One track's running gear hangs between two upright plates, 56 mm apart. This is the inner one, which joins the gear to the hull.

Positions are lengthwise from mid-vehicle (rear positive), then height above ground, in mm:
- Crank pins, 25 diameter: ±263 and ±323, 165.
- Strut and guide pins, 16 diameter: ±438 and −595, 322.
- Return roller's hub, 64 diameter, welded in: 210, 346.
- Stubs from the hull, 50 square, welded on: −520, −293 and 293, 285.
- Gussets under the stubs at ±293, 5 thick, welded on: two to a stub, at ±276 and ±310, from 260 down to 194.
- Webs to the outer plate, 12 long and 34 high, welded on: −545, 274; −140, 258; 293, 322.
- A cross plate for rubber stops, welded on: −148 to 148, underside 218.
- Anchor of a 2.8 kN spring, welded on: 58–70, 296–348.
- Strut nuts sweep through the plate's plane at ±193 and ±393, 245, turning up to 15° each way about the nearest crank pin.
- Track teeth pass above, at 384 over the roller and 364 at −665.
- Load: 5.6 kN a side, plus side forces in turns. Mud and water.
- 120 a year.

One plate holds every pin, so a single laser cut sets their spacing. I take 8 mm S355. Even if one crank pin carried the whole 5.6 kN, it would press on its hole with only 5,600 / (25 × 8) = 28 MPa. The thickness is there for sideways bending.

A beam along the top joins the stubs and the upper pins. Two legs, 114 mm wide, reach down to the crank pins and end 13.5 mm below their finished holes. Beside each leg the plate is cut away up to 275 mm, where the strut nuts swing.

The roller's hub lies in an open saddle that ends at 364 mm, because a closed eye would come too near the track's teeth. There are two windows of 100 × 44 mm in the middle.

Welding moves the holes, so they are reamed in line with the outer plate's afterwards. Pin holes cut at their finished 25 and 16 mm would leave the reamer nothing to cut, so the laser cuts them 1 mm smaller, at 24 and 15 mm. The reamer goes through both plates, so I ask the outer plate's designer to have its pin holes cut at 24 and 15 mm too.

The model, in build123d:

```python
"""Carrier plate. The inner plate, on the stubs; it is open where the struts' nuts swing."""

import math
from build123d import *

WELD_GAP = 0.2  # a cut hole over the boss that is welded in it
REAM_STOCK = 1  # a pin hole as cut, under its finished size; it is reamed after welding
BELT_T = 18
LUG_H = 18
WHEEL_D = 176
WHEEL_Y = (-450, -136, 136, 450)
WHEEL_Z = BELT_T + LUG_H + WHEEL_D / 2
ROLLER = (210, 346)
HUB_D = 64
CARRIER_T = 8
SADDLE_TOP = 364  # the roller's hub lies in a saddle that stays under the track's guide teeth
PAIR_Y, PIVOT_OFF, PIVOT_Z = 293, 30, 165
PIVOT_D = 25
GUIDE_PIN = (16, 22, 7, 12, 21)
CRANK_TAIL = (193, -27)
CRANK_R = {"pivot": 28, "hub": 40, "eye": 14, "post": 24}
SWING = 15
STRUT_L, STRUT_TILT = 200, 23  # as it stands
BUFFER = (40, 20, 23)
GUIDE_Y = -595
CRANK_HUB = (WHEEL_Y[3] - PAIR_Y - PIVOT_OFF, WHEEL_Z - PIVOT_Z)
STRUT_FOOT = (PAIR_Y + PIVOT_OFF + CRANK_TAIL[0], PIVOT_Z + CRANK_TAIL[1])
STRUT_HEAD = (STRUT_FOOT[0] - STRUT_L * math.sin(math.radians(STRUT_TILT)), STRUT_FOOT[1] + STRUT_L * math.cos(math.radians(STRUT_TILT)))
ROD_Z = STRUT_HEAD[1]
BUFFER_Z = round(PIVOT_Z + Vector(*CRANK_HUB).rotate(Axis.Z, SWING).Y + CRANK_R["hub"]) + BUFFER[1]
PIVOTS = [(end * PAIR_Y + way * PIVOT_OFF, PIVOT_Z) for end in (-1, 1) for way in (-1, 1)]  # in the order of the road wheels
CARRIER_BOLTS = [(-STRUT_HEAD[0], ROD_Z), (STRUT_HEAD[0], ROD_Z), (GUIDE_Y, ROD_Z)]
NOSE_EDGE = [(-360, 315), (-400, 345), (-665, 345), (-665, 295), (-560, 252)]
TAIL_EDGE = [(490, 305), (497, 352), (10, 352), (-10, 315)]


def carrier_outline(corners, holes=()):
    with BuildSketch(Plane.YZ) as outline:
        Polygon(*corners, align=None)
        fillet([v for v in outline.vertices() if v.Y > 140], 5)
        fillet([v for v in outline.vertices() if v.Y < 140], 20)
        with Locations((ROLLER[0], SADDLE_TOP)):
            Trapezoid(HUB_D + 48, SADDLE_TOP - ROLLER[1], 60, align=(Align.CENTER, Align.MAX))
        with Locations((-62, 268), (62, 268)):
            SlotOverall(100, 44, mode=Mode.SUBTRACT)
        for places, diameter in (([ROLLER], HUB_D + WELD_GAP), (PIVOTS, PIVOT_D - REAM_STOCK), (CARRIER_BOLTS, GUIDE_PIN[0] - REAM_STOCK), *holes):
            with Locations(*places):
                Circle(diameter / 2, mode=Mode.SUBTRACT)
    return outline.sketch


leg = [(150, BUFFER_Z - 4), (162, 275), (236, 275), (236, 139), (350, 139), (350, 275)]
with BuildPart() as plate:
    extrude(carrier_outline([*leg, (420, 275), *TAIL_EDGE, *NOSE_EDGE, (-480, 252), (-440, 275), *[(-y, z) for y, z in leg[::-1]]]), CARRIER_T / 2, both=True)

result = plate.part
```
